- Job: ends the swivel of a painting robot arm if its controller fails. One sits on each side of a fixed lug, as mirror images.
- Datum: swivel axis; angles from the lug's middle; heights from the trough floor.
- Trough: walls at radii 96 and 141 mm. A steel plate covers it 31 mm above the floor, out to 48°.
- Lug: radial face at 15°.
- Two 8 mm pins at 21°, radii 111 and 127 mm, stand 20 mm out of the floor.
- Moving dog: radial face from radius 102 to 136 mm, starting 3 mm above the floor. It reaches 69° in normal work, must not touch before that, and must halt before 50°.
- Energy 473 J; force at most 30 kN.
- Clean room behind a seal, with grease from the swivel's reducer.
- 600 a year.

The block must swallow 473 J without passing 30 kN, so it needs a long stroke. If the force rises evenly, 34 mm gives 2 x 473 / 0.034 = 28 kN.

I use polyurethane of 95 Shore A, which stands the grease, and fill the arc from the lug at 15° to 68°, 1° short of the dog's normal travel. That is 110 mm at mid radius, so the squeeze is 31%, and the dog halts near 52°. The section is 34 x 26 mm. Squeezed, it swells from 884 to about 1,280 mm², and the covered trough offers 45 x 31 = 1,395, so it is held from buckling but not jammed.

Two 7.7 mm holes grip the 8 mm pins. They go right through, and both faces are flat, so the same block turned over serves the other side. Corners are rounded to 3 mm. It is milled from plate and drilled; 600 a year do not call for a mould.

CAD program (FreeCAD, mm):

```python
"""Stop buffer."""

import math
import FreeCAD as App
import Part
from FreeCAD import Vector

SWIVEL_RANGE = (-90, 90)
OVERRUN = 1  # degrees from the end of a range to its buffer


def polar(radius, angle):
    return radius * math.cos(math.radians(angle)), radius * math.sin(math.radians(angle))


def sector(inner, outer, start, end, radius, thickness):
    """A piece of a ring between two angles, with round corners."""
    wedge = Part.makeCylinder(outer, thickness, Vector(0, 0, 0), Vector(0, 0, 1), end - start)
    wedge.rotate(Vector(0, 0, 0), Vector(0, 0, 1), start)
    body = wedge.cut(Part.makeCylinder(inner, thickness + 2, Vector(0, 0, -1)))
    corners = [e for e in body.Edges if e.BoundBox.ZLength > thickness / 2]
    return body.makeFillet(radius, corners)


def through(top, points, d):
    """Holes right through a piece that stands on z = 0."""
    return [Part.makeCylinder(d / 2, top + 2, Vector(x, y, -1)) for x, y in points]


STOP_IN, STOP_OUT, STOP_H, LUG_ANGLE, DOG_ANGLE = 102, 136, 26, 15, 21  # the swivel's buffers and dog, which pass through its seal; half of the lug between them, half of the dog
BUFFER_PINS = [polar(r, LUG_ANGLE + 6) for r in (111, 127)]
BUFFER_PIN = 8
STOP_BUFFER_CUTS = through(STOP_H, BUFFER_PINS, BUFFER_PIN - 0.3)

piece = sector(STOP_IN, STOP_OUT, LUG_ANGLE, 180 - SWIVEL_RANGE[1] - OVERRUN - DOG_ANGLE, 3, STOP_H)

result = piece.cut(STOP_BUFFER_CUTS)
Part.show(result)
```
